This sheet makes up the iron core under the magnets of a servo motor's rotor. Ten magnets stand round it, equally spaced. Each has a flat base 5.0 mm wide, is 2.3 mm thick, and has its crown 11.4 mm from the axis; the sides splay outward by 18° each. They are bonded on and wrapped with tape, but must be placed evenly before the glue sets. The core presses onto a knurled steel seat of 10 mm and is 25 mm long. It passes 0.95 N m at peak and turns at up to 5,000 rpm, with 0.3 mm between the wrapped magnets and the stator, so it has to run true. Fifty sheets go into each motor, a million a year.

The magnets' crown and thickness put their bases 9.1 mm from the axis, so the sheet is a ten-sided figure 18.2 mm across its flats. Between each two flats stands a rib 0.8 mm wide and 0.6 mm high. It spaces the magnets while the bond cures, and takes part of the 950 / 9.1 / 10 = 10 N that peak torque puts on each. It stays far below the magnets' 2.3 mm, since taller iron between them would short-circuit more of their field.

The bore is 9.96 mm, which gives 0.04 mm of grip on the knurl. With so small an air gap, bore and rim must be concentric, so a compound die cuts both in one stroke. The material is 0.5 mm M400-50A with bonding varnish; 50 sheets are baked to a solid core before pressing.

CAD program (CadQuery, mm):

```python
"""Rotor lamination."""

from math import cos, radians, sin
import cadquery as cq

LAMINATION_T = 0.5
POLES = 10
CORE_D = 18.2
CORE_BORE = 9.96
RIB_W, RIB_H = 0.8, 0.6


def polar(r, angle):
    return r * cos(radians(angle)), r * sin(radians(angle))


# Ten flats for the magnets, with a rib between each two.
c, s = polar(1, 180 / POLES)
foot = (CORE_D / 2 - RIB_W / 2 * s) / c
rib_angles = [(k + 0.5) * 360 / POLES for k in range(POLES)]

lamination = (
    cq.Workplane("XY")
    .polyline([polar(CORE_D / 2 / c, angle) for angle in rib_angles])
    .close()
    .circle(CORE_BORE / 2)
    .extrude(LAMINATION_T)
)

# The rib starts inside the core and ends RIB_H above its foot
rib = (
    cq.Workplane("XY")
    .box(2 * RIB_H, RIB_W, LAMINATION_T, centered=(False, True, False))
    .edges("|Z and >X")
    .fillet(0.25)
    .translate((foot - RIB_H, 0, 0))
)

for angle in rib_angles:
    lamination = lamination.union(rib.rotate((0, 0, 0), (0, 0, 1), angle))

result = lamination
```
